The skirt closes the lower tail of a floor-spraying robot; 50 are needed a year. Heights are from the floor, and angles and radii from the tail's upright axis.

- The cover above is upright, of 310 mm outer radius, and starts at 150.8 mm. Side skins end 234 mm off the centre line.
- A mounting ring is bonded inside, at 144 to 150 mm.
- Caster wheels sweep out to a radius of 288 mm at a height of 42 mm.
- Keep at least 35 mm of ground clearance.
- Four sonars, 18 mm thick, look out at ±7° and ±13°, height 120 mm.
- A bent 6 mm hose passes out at ±46°, height 126 mm.
- Nozzle carriers with 24 mm round bosses pass through at ±46°, height 67 mm. They are fixed to the chassis by steel stays, 36 mm wide and 5 mm thick, that hang down about 90 mm, and a kick on them must not load the skirt. Outside, each carrier has a 26 mm square block, level with its boss and 0.5 mm off the skirt.
- Splashed with disinfectant.

Casters set the lower limit. The skirt starts at the neighbour's 310 mm radius and draws in to 293 mm at its foot, 42 mm above the floor. With a 3 mm wall, the inside is then about 290 mm, 2 mm clear of the wheels. That is tight, so the ring must be bonded true.

It is vacuum formed in ABS, which needs only a simple tool for 50 a year, then trimmed, drilled, routed and painted. The shape has no undercut towards the tail, and its side edges stop 0.8 mm short of the side skins.

All holes run level and radially, so one jig serves to drill and rout them. The sonar holes are 18.25 mm, a close fit for bonding. The hose holes are 14 mm, as the hose passes at a slant. The nozzle holes are routed openings, 30 mm square with 4 mm corners, and leave 2 mm on each side of the carrier's block.

A kick from behind pushes the block into its opening, and the stay takes it to the chassis. A round 25 mm hole would clear only the boss. The stay bends by 0.5 mm at 3 x 210,000 x 375 x 0.5 / 90³ = 160 N at most, and a kick can be several hundred; the block would then press on the skirt. Each opening leaves 10 mm of skirt below it and at least 7 mm towards the side edge.

The part in FreeCAD (millimetres):

```python
"""Rear skirt."""

import math
import FreeCAD as App
import Part
from FreeCAD import Vector

BELT_R = 310
TOP_R = 290
SKIRT_R = 293
SKIRT_Z, BELT_Z, BASE_H = 42, (140, 235), 383
SKIN = 3
SEAM = 0.8
SEAM_X = 234
REAR_SPLIT = 150  # between rear skirt and battery skin
SONAR_Z, SONAR_D, SONAR_ANGLES = 120, 18, (7, -7, 13, -13)
NOZZLE_ANGLE = 46
NOZZLE_Z = 54
HOSE_Z = 126
HOSE_HOLE = 14
NOZZLE_BLOCK = 26
NOZZLE_PLAY, NOZZLE_CORNER = 2, 4  # of the openings round the nozzle blocks
NOZZLE_BOSS_Z = NOZZLE_Z + NOZZLE_BLOCK / 2


def block(xs, ys, zs):
    size = [abs(b - a) for a, b in (xs, ys, zs)]
    return Part.makeBox(*size, Vector(min(xs), min(ys), min(zs)))


def girth(z, inset=0):
    """The radius of a base end at a height: straight in the belt, drawn in on an arc above and below."""
    edge, rise, fall = (BELT_Z[1], BASE_H - BELT_Z[1], BELT_R - TOP_R) if z > BELT_Z[1] else (BELT_Z[0], BELT_Z[0] - SKIRT_Z, BELT_R - SKIRT_R)
    arc = (rise ** 2 + fall ** 2) / (2 * fall)
    past = 0 if BELT_Z[0] <= z <= BELT_Z[1] else z - edge
    return BELT_R - arc + math.sqrt((arc - inset) ** 2 - past ** 2)


def end_shell(low, high):
    """The skin of a base end from below the belt up to a height within it."""
    heights = (low, (low + BELT_Z[0]) / 2, BELT_Z[0], high)
    outer = [Vector(girth(z), 0, z) for z in heights]
    inner = [Vector(girth(z, SKIN), 0, z) for z in heights]
    profile = Part.Wire([
        Part.Arc(outer[0], outer[1], outer[2]).toShape(),
        Part.LineSegment(outer[2], outer[3]).toShape(),
        Part.LineSegment(outer[3], inner[3]).toShape(),
        Part.LineSegment(inner[3], inner[2]).toShape(),
        Part.Arc(inner[2], inner[1], inner[0]).toShape(),
        Part.LineSegment(inner[0], outer[0]).toShape(),
    ])
    drum = Part.Face(profile).revolve(Vector(0, 0, 0), Vector(0, 0, 1), 360)
    return drum.common(block((SEAM - SEAM_X, SEAM_X - SEAM), (-400, 0), (0, high + 1)))


SKIRT_DRILLED = BELT_R - SKIRT_R + SKIN
SKIRT_HOLES = [(SONAR_D + 0.25, a, SONAR_Z) for a in SONAR_ANGLES]
SKIRT_HOLES += [(HOSE_HOLE, a, HOSE_Z) for a in (NOZZLE_ANGLE, -NOZZLE_ANGLE)]

skin = end_shell(SKIRT_Z, REAR_SPLIT)

cutters = []
for d, angle, z in SKIRT_HOLES:
    hole = Part.makeCylinder(d / 2, 2 * SKIRT_DRILLED, Vector(0, -BELT_R - SKIRT_DRILLED, z), Vector(0, 1, 0))
    cutters.append(hole.rotated(Vector(0, 0, 0), Vector(0, 0, 1), angle))

half = NOZZLE_BLOCK / 2 + NOZZLE_PLAY
opening = block(
    (-half, half),
    (-BELT_R - SKIRT_DRILLED, -BELT_R + SKIRT_DRILLED),
    (NOZZLE_BOSS_Z - half, NOZZLE_BOSS_Z + half),
)
opening = opening.makeFillet(NOZZLE_CORNER, [e for e in opening.Edges if e.BoundBox.YLength > SKIRT_DRILLED])
for angle in (NOZZLE_ANGLE, -NOZZLE_ANGLE):  # a kicked nozzle block moves into its opening
    cutters.append(opening.rotated(Vector(0, 0, 0), Vector(0, 0, 1), angle))

result = skin.cut(cutters)
Part.show(result)
```
